- Covers a belt drive on the side of a robot's wrist. One design must fit both sides.
- Datum: the housing's flat side face and the wrist's bend axis. The face is an oval: two 51 mm radii, 276 mm apart, the first about the axis.
- Eight M4 threads: 40, 138 and 236 mm along, 43 mm to each side; and on the centre line at −47 and 323 mm.
- A 1 mm rubber gasket is squeezed to 0.85 mm.
- Inside: shafts ending 22 mm from the face, a belt 41 mm wide over its strands, and a motor plate 83 mm across and 4 mm thick. The motor sits 190 mm along on one side, 265 mm on the other.
- The wrist enters machine doors, so stay within 45 mm of the face.
- Knocks, coolant, weld spatter.
- 600 a year.

This part takes the knocks when the wrist meets a door frame, so it is a cast A356 shell and not a sheet lid. At 600 a year a sand pattern suits it, and 2° of draft lets it draw.

The shell is 26.5 mm high with a 4 mm roof. That leaves 22.5 mm inside, against the 21.2 mm that the shafts need above the squeezed gasket. The inner outline is one plain oval of 44.5 mm radius at its base, long enough for either motor position, so the same casting fits both sides. A 16 mm round at the outer edge lets it slide off an obstacle.

Round the foot runs a lip, 8 mm thick and as wide as the housing's face, which presses on the gasket. The M4 heads sit on this lip in 12 mm pockets cut down through the flank. The screws stay short. The six heads along the sides lie inside the flank. The two at the ends stand 2.4 mm out of it, though still 0.2 mm inside the lip's edge, so check those two after a knock on an end. Bosses inside close the pockets off from the belt with about 2 mm of wall.

CAD program (build123d, mm):

```python
"""Wrist cover. z = 0 is its foot, which lies on the squeezed gasket, 0.85 mm off the housing's face; x runs along the wrist from the bend axis."""

import math
from typing import NamedTuple
from build123d import *

DRAFT = 1
DRILL_POINT = 140
JIG_POINT = 118
PITCH = {3: 0.5, 4: 0.7, 5: 0.8, 6: 1, 8: 1.25, 10: 1.5, 12: 1.75}
TAP_DRILL = {3: 2.5, 4: 3.3, 5: 4.2, 6: 5, 8: 6.8, 10: 8.5, 12: 10.2}
CLEARANCE = {3: 3.4, 4: 4.5, 5: 5.5, 6: 6.6, 8: 9, 10: 11}
COUNTERBORE = {3: 6, 4: 7.5, 5: 10, 6: 11, 8: 14, 10: 17.5}
DOWEL = (6, 16, 10)
GASKET_FITTED = 0.85


def polar(r, degrees):
    return r * math.cos(math.radians(degrees)), r * math.sin(math.radians(degrees))


def up(z, x=0, y=0):
    return Plane((x, y, z), (1, 0, 0), (0, 0, 1))


def down(z, x=0, y=0):
    return Plane((x, y, z), (1, 0, 0), (0, 0, -1))


class Holes(NamedTuple):
    """A pattern of holes that go into face. kind: drill, tap, ream, or gauge (reamed in a jig, right to the drill's point); sink: the depth of a counterbore of diameter head."""
    face: Plane
    spots: list
    d: float
    depth: float
    kind: str = "drill"
    blind: bool = False
    head: float = 0
    sink: float = 0

    @property
    def drilled(self):
        """How deep the drill cuts its full diameter."""
        return self.depth + self.blind * (2 * PITCH[self.d] if self.kind == "tap" else 1 if self.kind == "ream" else 0)

    @property
    def drill_d(self):
        return TAP_DRILL[self.d] if self.kind == "tap" else self.d if self.kind == "drill" else round(self.d - 0.2, 1)

    def at(self, place):
        return self._replace(face=Plane(place * self.face.location))

    def places(self, z=0):
        return [self.face.location * Pos(x, y, z) for x, y in self.spots]

    def threads(self):
        return [{"male": False, "d": self.d, "pitch": PITCH[self.d], "from": tuple(a.position), "to": tuple(b.position)} for a, b in zip(self.places(), self.places(-self.depth))]


class Pin(NamedTuple):
    """The diamond pin that clocks a screwed joint: pressed into the piece behind face, and a sliding fit in the other.
    The joint's spigot alone centres it, so the pin is set with its lands along the circle and its relief toward the axis."""
    face: Plane
    spot: tuple
    size: tuple = DOWEL

    def at(self, place):
        return self._replace(face=Plane(place * self.face.location))

    @property
    def tight(self):
        return Holes(self.face, [self.spot], self.size[0], self.size[2], "ream", True)

    @property
    def sliding(self):
        d, length, sunk = self.size
        return Holes(Plane(self.face.location * down(0, *self.spot).location), [(0, 0)], d, length - sunk + 1, "ream", True)

    @property
    def place(self):
        return self.tight.places(-self.size[2])[0] * Rot(0, 0, math.degrees(math.atan2(self.spot[1], self.spot[0])))


class Bolts(NamedTuple):
    """A screwed joint. face is the joint face and looks toward the heads, which bear grip above it."""
    face: Plane
    spots: list
    size: float
    length: float
    grip: float

    def at(self, place):
        return self._replace(face=Plane(place * self.face.location))

    def tapped(self, through=0):
        return Holes(self.face, self.spots, self.size, through or math.ceil(self.length - self.grip + 1.5 * PITCH[self.size]), "tap", not through)

    def clear(self, sink=0):
        return Holes(self.face.offset(self.grip + sink), self.spots, CLEARANCE[self.size], self.grip + sink, head=COUNTERBORE[self.size] * bool(sink), sink=sink)

    def heads(self, frame=Location()):
        return [frame * self.face.location * Pos(x, y, self.grip) for x, y in self.spots]

    def pin(self, angle=0):
        """A dowel on the screws' circle."""
        return Pin(self.face, polar(math.hypot(*self.spots[0]), angle))


WRIST_R = 51
COVER_SPAN = 276
COVER_R, COVER_LIP, COVER_HIGH, COVER_WALL, COVER_ROUND = 48.5, 8, 26.5, 4, 16
COVER_SPOTS = [(x, side * (WRIST_R - 8)) for x in (40, 138, 236) for side in (-1, 1)] + [(4 - WRIST_R, 0), (COVER_SPAN + WRIST_R - 4, 0)]
COVER_BOLTS = Bolts(up(-GASKET_FITTED), COVER_SPOTS, 4, 16, COVER_LIP + GASKET_FITTED)


def oval(span, r, on=Plane.XY):
    """Two half circles, the first about the origin and the second at x = span."""
    with BuildSketch(on) as sketch:
        with Locations((span / 2, 0)):
            SlotCenterToCenter(span, 2 * r)
    return sketch.sketch


def push(sketch, on, amount, taper=0, mode=Mode.ADD):
    """Extrudes a sketch that lies in plane on, along that plane's z."""
    extrude(sketch, abs(amount), dir=on.z_dir * math.copysign(1, amount), taper=taper, mode=mode)


def turn(profile, on=Plane.XY, mode=Mode.ADD):
    """Revolves (radius, z) points about the plane's z; a third number rounds that corner."""
    with BuildSketch(Plane(on.origin, on.x_dir, -on.y_dir)) as section:
        Polygon(*[p[:2] for p in profile], align=None)
        for r, z, radius in (p for p in profile if len(p) > 2):
            fillet(section.vertices().sort_by_distance((r, z, 0))[0], radius)
    revolve(section.sketch, Axis(on.origin, on.z_dir), mode=mode)


def boss(d, on, amount, taper=0, mode=Mode.ADD):
    turn([(0, 0), (d / 2, 0), (d / 2 - abs(amount) * math.tan(math.radians(taper)), amount), (0, amount)], on, mode)


def closed(line):
    """The half section of a round piece with that outer line."""
    return [(0, line[0][1]), *line, (0, line[-1][1])]


def sink(seat):
    turn(closed([(r, -depth) for r, depth in seat.line]), seat.face, Mode.SUBTRACT)


def drill(*patterns):
    for holes in patterns:
        r, core, point = holes.d / 2, holes.drill_d / 2, JIG_POINT if holes.kind == "gauge" else DRILL_POINT
        profile = [(0, 0)] + ([(holes.head / 2, 0), (holes.head / 2, -holes.sink), (r, -holes.sink)] if holes.sink else [(r, 0)]) + [(r, -holes.depth)]
        if holes.blind:
            profile += [(core, -holes.depth), (core, -holes.drilled)] * (core < r) + [(0, -holes.drilled - core / math.tan(math.radians(point / 2)))]
        else:
            profile.append((0, -holes.depth))
        with BuildPart(mode=Mode.PRIVATE) as tool:
            turn(profile)
        with Locations(*holes.places()):
            add(tool.part, mode=Mode.SUBTRACT)


def cover_room(stock=0):
    with BuildPart() as hollow:
        push(oval(COVER_SPAN, COVER_R - COVER_WALL + stock * math.tan(math.radians(2 * DRAFT)), up(-stock)), up(0), COVER_HIGH - COVER_WALL + stock, 2 * DRAFT)
        fillet(hollow.edges().group_by(Axis.Z)[-1], COVER_ROUND - COVER_WALL)
        for x, y in COVER_SPOTS:
            boss(17, up(COVER_HIGH, x, y), -COVER_HIGH - stock, 2 * DRAFT, Mode.SUBTRACT)
    return hollow.part


def cover_body(stock=0):
    with BuildPart() as cover:
        push(oval(COVER_SPAN, COVER_R), up(0), COVER_HIGH, 2 * DRAFT)
        fillet(cover.edges().group_by(Axis.Z)[-1], COVER_ROUND)
        push(oval(COVER_SPAN, WRIST_R + stock * math.tan(math.radians(2 * DRAFT)), up(-stock)), up(0), COVER_LIP + stock, 2 * DRAFT)
    return cover.part


COVER_HOLES = COVER_BOLTS.clear(COVER_HIGH - COVER_BOLTS.grip + GASKET_FITTED)._replace(head=12)

with BuildPart() as cover:
    add(cover_body())
    add(cover_room(), mode=Mode.SUBTRACT)
    drill(COVER_HOLES)

result = cover.part
```
